A finger presses this button in the underside of a small drone to switch it on. It works in a round hole of 4.9 mm through a floor 1.1 mm thick. Taking the floor's outer face as zero and measuring inward, a small switch on a board inside has its key, 1.6 mm across, with the tip at 3.7 mm on the hole's axis. The key travels 0.25 mm and needs 3 N. Beside the hole stands a sensor, which leaves 4.8 mm of room from the axis. The button must not fall out when the board is in place, nor hold the switch down at rest. It sees dust and grass; 50,000 are needed a year.

The button must carry 3 N over a short stroke and be captive between floor and switch. A single round shape in moulded ABS does it, with no spring of its own, because the switch returns it.

The head is 4.6 mm across, which leaves 0.15 mm all round in the hole. It stands 1 mm proud, more than the 0.35 mm stroke, so the finger never has to follow it into the hole. Its edge has a 0.3 mm chamfer.

Inside, a flange of 6.2 mm and 1 mm thickness rests on the floor. It is wider than the hole by 0.65 mm a side and keeps the button in.

A stem 1.8 mm across at its tip ends 0.1 mm short of the key, so the switch is free at rest. Under 3 N it carries about 1.2 MPa. The mould parts at the flange, the widest place.

The model, in build123d:

```python
"""Power button. In the belly, captive by its flange. z points inward, and the floor's outer face lies at z = BELLY, not at 0."""

from build123d import *

WALL = 1.1
RIB = 1.0
BELLY = 13
THIN_BOARD = 0.8
BELLY_BOARD_Z = 19.4
BUTTON_D = 4.6
SWITCH_H = 1.9
BUTTON_GAP = 0.1
BUTTON_PROUD = 1
SWITCH_TIP = BELLY_BOARD_Z - THIN_BOARD - SWITCH_H

r, floor = BUTTON_D / 2, BELLY + WALL
with BuildPart() as button:
    with BuildSketch(Plane.XZ):
        Polygon((0, BELLY - BUTTON_PROUD), (r - 0.3, BELLY - BUTTON_PROUD), (r, BELLY - BUTTON_PROUD + 0.3), (r, floor), (r + 0.8, floor), (r + 0.8, floor + RIB), (1, floor + RIB), (0.9, SWITCH_TIP - BUTTON_GAP), (0, SWITCH_TIP - BUTTON_GAP), align=None)
    revolve(axis=Axis.Z)

result = button.part
```
